This part joins a feeder bowl to the top of its vibrating drive. The drive's flat top is the datum. It has a spigot 165 mm in diameter and 4 mm high, eight M6 threads on a 186 mm circle, and a loose hole for an 8 mm dowel on the same circle, midway between two threads. The bowl's flat bottom lies 22 mm above the datum, with a 40 mm centre bore and a slot for the same dowel.

A clamp presses the bottom down from 88 mm radius outward. Its M16 screw pulls 25 kN at 80 N m and reaches 10 mm below the bowl's bottom. Inside the clamp there is room for 18 mm above that bottom. The drive stands on soft rubber, which must not take the tightening torque. The stroke puts 115 N m on the joint at 100 Hz. Sixty a year.

The two centring faces are round and share one axis, so it is turned from 6061-T6 and anodised. A recess 4.5 mm deep fits over the spigot, and a 16 mm pilot enters the bowl's bore. The M16 thread runs through the pilot, which gives the screw about 26 mm of thread; without it there would be 10.

The screw lifts the middle while the clamp presses at 88 mm radius. Over the recess 17.5 mm of metal is left, and as a simply supported plate it sees about 116 MPa. A 12 mm adapter would leave 7.5 mm and over 600 MPa.

The eight M6 heads sink into counterbores 7 mm deep, so the bowl lies flat. The dowel is pressed into a reamed hole between two of them and clocks drive and bowl together. Four 8 mm holes in the rim take a hook spanner, which holds against the 80 N m and spares the rubber.

The part in OpenSCAD (millimetres):

```openscad
// Bowl adapter.

$fn = 96;

SPIGOT_D = 165;
SPIGOT_H = 4;
BOLT_CIRCLE = 186;
ADAPTER_D = 204;
ADAPTER_T = 22;
PILOT_D = 40;
PILOT_H = 16;
FIT = 0.06;
CENTRE_M = 16;
DOWEL_ANGLE = 22.5;
DOWEL_TIGHT = 0.02;
SPANNER_HOLE = [8, 10];  // for a hook spanner with pin, DIN 1810 B
SPANNER_ANGLE = 67.5;
CLEAR = 6.6;  // M6
COUNTERBORE = [11, 7];  // diameter, depth
DOWEL_D = 8;  // ISO 2338
DRILL_POINT = 118;  // degrees
eps = 0.01;

RECESS_H = SPIGOT_H + 0.5;
RECESS_R = SPIGOT_D / 2 + FIT / 2;
PILOT_R = PILOT_D / 2 - FIT / 2;
ADAPTER_PROFILE = [
    [0, RECESS_H], [RECESS_R, RECESS_H], [RECESS_R, 0.5], [RECESS_R + 0.5, 0],
    [ADAPTER_D / 2 - 0.5, 0], [ADAPTER_D / 2, 0.5],
    [ADAPTER_D / 2, ADAPTER_T - 0.5], [ADAPTER_D / 2 - 0.5, ADAPTER_T],
    [PILOT_R, ADAPTER_T], [PILOT_R, ADAPTER_T + PILOT_H - 1],
    [PILOT_R - 1, ADAPTER_T + PILOT_H], [0, ADAPTER_T + PILOT_H]
];

module through_hole(d, h) {
    translate([0, 0, -eps])
        cylinder(d = d, h = h + 2 * eps);
}

module seat_hole() {
    through_hole(CLEAR, ADAPTER_T);
    translate([0, 0, ADAPTER_T - COUNTERBORE[1]])
        cylinder(d = COUNTERBORE[0], h = COUNTERBORE[1] + eps);
}

// A blind hole along +z, with the cone of the drill at its end.
module blind_hole(d, depth) {
    rotate_extrude()
        polygon([[0, -eps], [d / 2, -eps], [d / 2, depth],
                 [0, depth + d / 2 / tan(DRILL_POINT / 2)]]);
}

difference() {
    rotate_extrude($fn = 360)
        polygon(ADAPTER_PROFILE);

    for (k = [0:7])
        rotate([0, 0, 45 * k])
            translate([BOLT_CIRCLE / 2, 0, 0])
                seat_hole();

    for (k = [0:3])
        rotate([0, 0, SPANNER_ANGLE + 90 * k])
            translate([ADAPTER_D / 2, 0, ADAPTER_T / 2])
                rotate([0, -90, 0])
                    blind_hole(SPANNER_HOLE[0], SPANNER_HOLE[1]);

    rotate([0, 0, DOWEL_ANGLE])
        translate([BOLT_CIRCLE / 2, 0, 0])
            through_hole(DOWEL_D - DOWEL_TIGHT, ADAPTER_T);

    through_hole(CENTRE_M, ADAPTER_T + PILOT_H);
}
```
